The back of a wheeled cabinet needs a removable panel that carries the door to the canister. Heights are from its lower edge, sideways sizes from its middle, seen from behind.

It fills a gap of 301 mm between two side shells that are 540 high. The frame behind has M4 threads 100 to each side, at heights 24 and 516; its flanges take the lowest and highest 36 mm.

The door is 253 × 319 and lies flush, centred at height 339. Its two hinges sit on the right, with M4 screws 138 out, at heights 236, 256, 440 and 460. Somebody will lean on the open door: allow 100 N at its free edge, 250 from the pins.

The mains inlet and switch, on a recessed plate of 260 × 106, must be reachable at height 91. An M5 earth stud goes 138 right at 180. On the right, from 132 out and between the frame's flanges, 30 mm are free behind; at 130 the side wall of the canister's bay comes within 5 of the panel. The panel is wiped with peroxide. 120 a year.

Beside the door opening only 22 mm of sheet is left to hold the hinges, and that decides the design.

100 N at 250 mm, over hinges 204 apart, pulls with 123 N on the upper one. A flat strip 22 × 2, held at its ends, would reach about 340 MPa and stay bent. So its outer edge is folded 25 inward over 464 mm, past both ends of the opening and clear of the frame's flanges. As an angle, the strip sees under 50 MPa along its length, even if only the screws hold it, 492 apart. Across it, the pins pull 21 beside the fold: 123 N × 21 mm, over a hinge's length of 40, makes 97 MPa. The sheet, 5052-H32, yields at 160 or more, so it springs back. Slots at the ends of the fold keep the sheet from tearing.

The rest is flat 2 mm aluminium, 300 × 540, laser-cut and powder-coated. The door opening is 256 × 322, a gap of 1.5 all round. The window for inlet and switch is 244 × 90, so it hides the edge of their plate. Hinge screws go into clinch nuts, as 2 mm is too thin to tap.

The model, in CadQuery:

```python
"""Rear panel. Its origin is the middle of its inner face, 270 above the lower edge; seen from behind, x points right, y up and z at the viewer.

The constants are places in the cabinet: heights from the ground, with the panel's lower edge at 440, and x to the left as seen from behind. Shelf and top plate are the frame's.
"""

import math
import cadquery as cq

BOTH = (1, -1)
CLEAR = {3: 3.4, 4: 4.5, 5: 5.5, 6: 6.6, 8: 9}  # ISO 273 clearance holes
CLINCH = {3: (4.2, 6.3, 1.5), 4: (5.4, 7.9, 2), 5: (6.4, 8.7, 2)}  # self-clinching nuts: hole, body and height
SHEET = 2
PLATE = 3

SHELF_Z, TOP_Z = 443, 974  # undersides of shelf and top plate
TOP_FACE = TOP_Z + PLATE
RIM_H, RIM_HOLE = 33, 21  # flanges of shelf and top plate
SHELL_Z = 440
SHELL_H = 540
SHELL_ROWS = (SHELF_Z + RIM_HOLE, TOP_FACE - RIM_HOLE)
PANEL_SCREW_X = 100
PANEL_HALF = 150  # rear panel
JAMB_FLANGE, JAMB_Z = 25, (SHELF_Z + RIM_H + SHEET, TOP_FACE - RIM_H - SHEET)  # folded in behind the hinges, between the rims of shelf and top plate
BAY_HALF = 130
DOOR_HALF = 128
DOOR_Z = 618
DOOR_H = 322
DOOR_GAP = 1.5
HINGE_Z = (682, 886)
HINGE_SCREW = (11, 10)
HINGE_STAGGER = 4  # the screw heads of the two leaves pass each other
INLET_Z = 531
INLET_H = 106
HINGE_X = -DOOR_HALF + DOOR_GAP / 2
EARTH_NUT = (-138, 620)
PANEL_SCREWS = [(s * PANEL_SCREW_X, z) for s in BOTH for z in SHELL_ROWS]
JAMB_NUTS = [(HINGE_X - HINGE_SCREW[0], z + s * HINGE_SCREW[1] + HINGE_STAGGER) for z in HINGE_Z for s in BOTH]

middle = SHELL_Z + SHELL_H / 2
low, high = (z - middle for z in JAMB_Z)
root = PANEL_HALF - 2 * SHEET


def holes(places, d):
    """Cutters for holes through the sheet, at places (x, height) in the cabinet."""
    points = [(-x, z - middle) for x, z in places]
    return cq.Workplane("XY").pushPoints(points).circle(d / 2).extrude(SHEET)


def window(z, width, height, radius, depth=6):
    """Cutter for a rectangular opening with its middle at height z."""
    return (
        cq.Workplane("XY", origin=(0, z - middle, 0))
        .box(width, height, 2 * depth)
        .edges("|Z")
        .fillet(radius)
    )


sheet = cq.Workplane("XY").rect(2 * PANEL_HALF, SHELL_H).extrude(SHEET)
notch = (
    cq.Workplane("XY")
    .moveTo(root, low)
    .rect(2 * SHEET, high - low, centered=False)
    .extrude(SHEET)
)
# bend reliefs
reliefs = (
    cq.Workplane("XY")
    .pushPoints([(PANEL_HALF, low - SHEET / 2), (PANEL_HALF, high + SHEET / 2)])
    .slot2D(5 * SHEET, SHEET)
    .extrude(SHEET)
)

# The bend has an inside radius of SHEET, about (root, -SHEET)
diagonal = SHEET * math.sqrt(0.5)
jamb = (
    cq.Workplane("XZ", origin=(0, high, 0))
    .moveTo(PANEL_HALF, SHEET - JAMB_FLANGE)
    .lineTo(PANEL_HALF, -SHEET)
    .threePointArc((root + 2 * diagonal, -SHEET + 2 * diagonal), (root, SHEET))
    .lineTo(root, 0)
    .threePointArc((root + diagonal, -SHEET + diagonal), (root + SHEET, -SHEET))
    .lineTo(root + SHEET, SHEET - JAMB_FLANGE)
    .close()
    .extrude(high - low)
)

panel = (
    sheet.cut(notch)
    .cut(reliefs)
    .union(jamb)
    .cut(window(DOOR_Z + DOOR_H / 2, 2 * DOOR_HALF, DOOR_H, 8))
    .cut(window(INLET_Z, 2 * BAY_HALF - 16, INLET_H - 16, 8))
    .cut(holes(PANEL_SCREWS, CLEAR[5]))
    .cut(holes([EARTH_NUT], 5))
    .cut(holes(JAMB_NUTS, CLINCH[4][0]))
)

result = panel
```
